- Encloses the encoder behind an 80 mm square motor; watertight to IP67.
- Datum: bracket's rear face, on the shaft axis; depths run rearward.
- Bracket: corner channels from 25.5 mm off both middle planes. A round pad on the axis, 64.8 mm across, stands 2 mm out of the rear face. Four M4 heads (7 mm across, 4 mm high) at (21.3, 35.6) and its quarter turns; four M2.5 threads at (-21.3, 35.6) and its quarter turns.
- Encoder: reaches 20.4 mm deep and 30.8 mm from the axis; only two hooks, 5 mm wide, reach 34.2 mm, along +x and +y, at depths up to 4.2 mm.
- A flat plate closes the rear at 21.5 mm. The cover must stay fixed without it, since the harness is plugged in from behind. Two of the plate's screws go into the cover, at (-35.6, 19.3) and (35.6, -19.3).
- Encoder receptacle: faces -y, centred at x = -14.4, depth 14.8 mm, face at y = -45.5; shroud 9.6 × 7.1 mm; four M2 threads on 16.6 × 8.2 mm.
- About 95 °C; 60,000 a year.

The harness needs access from behind, so the cover is a frame open at both ends. I mould it in glass-filled PBT: seal grooves, connector pocket and brass inserts all come out of one tool, with nothing to machine.

Each rim has a groove 2 mm wide and 1.15 mm deep, which squeezes a 1.5 mm rubber cord by 23%. With a 0.7 mm land inside it and a 1 mm lip outside, that makes the wall 3.7 mm at the front; draft takes 0.3 mm off the lip at the rear.

Notches in the front clear the M4 heads. Their sides lean 3°, because the mould's two halves shut against each other in line with them.

Two screws sit in pockets cut into the rear corners, outside the seal, and hold the cover before the plate goes on. Two long ones pass through plate and cover together. M2.5 inserts take the plate's short screws.

The connector block is formed by a slide and holds four M2 inserts. The frame's other walls have 0.8° of draft.

The model, in CadQuery:

```python
"""Encoder cover. z = 0 is its rear rim; z runs forward, to the bracket's rear face at 21.5."""

import math
import cadquery as cq

COVER_H = 21.5
FRAME, CREASE, LOBE_DROP, LOBE_R, CHANNEL, CHANNEL_R = 80, 16, 0.5, 4, 25.5, 8
LOBE = (21.3, 35.6)
WALL = 3.7
COVER_DRAFT = 0.8
BOSS_R = 5.3
NOTCH, NOTCH_R, NOTCH_FLOOR, BLOCK_TOP = (16.2, 31), 4, 12.5, 16  # room for the bracket's screw heads
NOTCH_DRAFT = 3  # the mould's core shuts on its cavity in line with the notches' walls
EAR, EAR_R, EAR_FROM, EAR_SEAT = (16, 32), 3.4, 15.5, 17.3
RIM_GROOVE = (2, 1.15)
SEAL_LAND = 0.7
BLOCK_AT, BLOCK, BLOCK_FACE, BLOCK_CREASE, BLOCK_R = (-14.4, 6.7), (21.3, 12.9), -45.5, -41, 1.2
SIGNAL_HOLES = (16.6, 8.2)
SIGNAL_SHROUD = (9.6, 7.1)
PLUG_INSERT, PLATE_INSERT = (2, 4), (2.5, 5)  # thread, length; moulded in
PLATE_KEY = 2  # the short screws stand so far in from the lobes, so that the plate can't be screwed on turned over
SIGNAL_IN, SIGNAL_THROUGH, SIGNAL_TAIL = 5.5, 9.8, (8.6, 6.9, 8.5)
CLEAR = {2.5: 2.9, 3: 3.4, 4: 4.5}


def turned(point, angle):
    """A point, with whatever follows its x and y, turned about the axis."""
    c, s = round(math.cos(math.radians(angle)), 12), round(math.sin(math.radians(angle)), 12)
    return (point[0] * c - point[1] * s, point[0] * s + point[1] * c, *point[2:])


COVER_SCREWS = [turned((-LOBE[0], LOBE[1]), a) for a in range(0, 360, 90)]
EAR_SCREWS, LONG_SCREWS = COVER_SCREWS[::2], COVER_SCREWS[1::2]
SHORT_SCREWS = [turned((LOBE[0] - PLATE_KEY, LOBE[1]), a) for a in (90, 270)]


def outline(corners):
    """A sketch through corners (x, y) or (x, y, radius)."""
    points = [c[:2] for c in corners]
    sketch = cq.Sketch().polygon([*points, points[0]])
    for x, y, radius in (c for c in corners if c[2:] and c[2]):
        sketch = sketch.reset().vertices(cq.selectors.NearestToPointSelector((x, y, 0))).fillet(radius)
    return sketch.reset()


def rounded_rects(centres, width, height, radius):
    """A sketch of equal rectangles with rounded corners."""
    return cq.Sketch().push(centres).rect(width, height).reset().vertices().fillet(radius).reset()


def level(z):
    return cq.Workplane("XY", origin=(0, 0, z))


def frame_corners(inset=0):
    """The square frame with its corner channels and screw lobes."""
    side, wall = FRAME / 2 - inset, CHANNEL - inset
    eighth = [(side, CREASE, 0), (side - LOBE_DROP, wall, max(LOBE_R - inset, 1))]
    quarter = [*eighth, (wall, wall, CHANNEL_R + inset), *((y, x, r) for x, y, r in reversed(eighth))]
    return [turned(c, a) for a in range(0, 360, 90) for c in quarter]


def lobe_patch(corner, radius, angles, mirrored=False, grow=0):
    """A patch over the screw lobe at each angle, with its rounded inner corner at the given place."""
    size = 17 + 2 * grow
    centre = ((corner[0] - grow + size / 2) * (-1 if mirrored else 1), corner[1] - grow + size / 2)
    return rounded_rects([turned(centre, angle) for angle in angles], size, size, radius + grow)


def ear_patches(grow=0):
    return lobe_patch(EAR, EAR_R, (0, 180), True, grow)


def cover_opening(front):
    """The opening in the front or the rear rim: the walls run inside the notches, ears and screws."""
    patches = lobe_patch(NOTCH, NOTCH_R, range(0, 360, 90), grow=WALL) if front else ear_patches(WALL)
    opening = (
        outline(frame_corners(WALL))
        .face(patches, mode="s")
        .push(COVER_SCREWS if front else LONG_SCREWS + SHORT_SCREWS)
        .circle(BOSS_R, mode="s")
        .reset()
        .clean()
    )
    return opening.wires().val().offset2D(-0.8)[0].offset2D(0.8)[0]


def rim_groove(front):
    opening = cover_opening(front)
    return (
        cq.Sketch()
        .face(opening.offset2D(SEAL_LAND + RIM_GROOVE[0])[0])
        .face(opening.offset2D(SEAL_LAND)[0], mode="s")
    )


def cover_room(front):
    """The inside from one rim to half height."""
    opening = cq.Sketch().face(cover_opening(front))
    if front:
        room = level(COVER_H).placeSketch(opening).extrude(-COVER_H / 2, taper=COVER_DRAFT)
        ears = level(COVER_H / 2).placeSketch(ear_patches(WALL + 0.1))
        return room.cut(ears.extrude(EAR_SEAT + 1.5 - COVER_H / 2, taper=COVER_DRAFT))
    room = level(0).placeSketch(opening).extrude(COVER_H / 2, taper=COVER_DRAFT)
    # the floor of the notch over the connector block is cored out
    x, y = WALL / 2 - NOTCH[0], WALL / 2 - NOTCH[1]
    under = outline([(-LOBE[0], -LOBE[1], 1), (x, -LOBE[1]), (x, y, NOTCH_R + WALL / 2), (-LOBE[0], y)])
    return room.union(
        level(COVER_H / 2).placeSketch(under).extrude(BLOCK_TOP - WALL / 2 - COVER_H / 2, taper=COVER_DRAFT)
    )


def cover_notches():
    high, low = (
        level(COVER_H).placeSketch(lobe_patch(NOTCH, NOTCH_R, angles)).extrude(floor - COVER_H, taper=NOTCH_DRAFT)
        for angles, floor in (((0, 90, 270), NOTCH_FLOOR), ((180,), BLOCK_TOP))
    )
    return high.union(low)


def signal_pockets():
    """The receptacle's seat and the inserts' holes in the block."""
    face = cq.Workplane("XZ", origin=(BLOCK_AT[0], BLOCK_FACE, BLOCK_AT[1]))
    pockets = face.rarray(*SIGNAL_HOLES, 2, 2).circle((PLUG_INSERT[0] + 1) / 2).extrude(-PLUG_INSERT[1])
    for (wide, high), deep in ((SIGNAL_SHROUD, SIGNAL_IN), (SIGNAL_TAIL[:2], SIGNAL_THROUGH)):
        seat = rounded_rects([(0, 0)], wide + 0.2, high + 0.2, 0.5)
        pockets = pockets.union(face.placeSketch(seat).extrude(-deep, taper=0.5))
    return pockets


def connector_block():
    """The connector block, whose roof slopes up to a crease and runs on flat to the wall."""
    foot = BLOCK_AT[1] - BLOCK[1] / 2
    sections = []
    for y, grow, top in ((BLOCK_FACE, 0, foot + BLOCK[1]), (BLOCK_CREASE, 0.05, BLOCK_TOP + 0.1), (-LOBE[1] + 1, 0.12, BLOCK_TOP + 0.2)):
        height = top - foot + grow
        section = rounded_rects([(BLOCK_AT[0], foot - grow + height / 2)], BLOCK[0] + 2 * grow, height, BLOCK_R)
        sections.append(section.moved(cq.Location((0, 0, -y))))
    return cq.Workplane("XZ").placeSketch(*sections).loft(ruled=True)


def screw_holes(hole, places):
    """The same hole at each place."""
    return level(0).pushPoints(places).eachpoint(lambda loc: hole.val().moved(loc), True)


def make_encoder_cover():
    cover = level(COVER_H).placeSketch(outline(frame_corners())).extrude(-COVER_H, taper=COVER_DRAFT)
    cover = cover.union(connector_block())
    for hollow in (cover_room(False), cover_room(True), cover_notches(), signal_pockets()):
        cover = cover.cut(hollow)
    cover = cover.cut(level(0).placeSketch(ear_patches()).extrude(EAR_FROM, taper=COVER_DRAFT))

    r = CLEAR[2.5] / 2
    ear_hole = level(EAR_FROM).circle(r).extrude(COVER_H - EAR_FROM)
    ear_hole = ear_hole.union(level(EAR_FROM).circle(5.4 / 2).extrude(EAR_SEAT - EAR_FROM))
    long_hole = (
        cq.Workplane("XZ")
        .polyline([(0, 0), (r + 0.11, 0), (r, COVER_H / 2), (r + 0.11, COVER_H), (0, COVER_H)])
        .close()
        .revolve(360, (0, 0, 0), (0, 1, 0))
    )
    short_hole = (
        level(0)
        .circle((PLATE_INSERT[0] + 1) / 2)
        .extrude(PLATE_INSERT[1])
        .union(cq.Workplane(obj=cq.Solid.makeCone(1.05, 0.85, NOTCH_FLOOR - 2.5)))
    )
    for hole, places in ((ear_hole, EAR_SCREWS), (long_hole, LONG_SCREWS), (short_hole, SHORT_SCREWS)):
        cover = cover.cut(screw_holes(hole, places))

    # a groove for a seal in each rim
    cover = cover.cut(level(0).placeSketch(rim_groove(False)).extrude(RIM_GROOVE[1]))
    return cover.cut(level(COVER_H).placeSketch(rim_groove(True)).extrude(-RIM_GROOVE[1]))


result = make_encoder_cover()
```
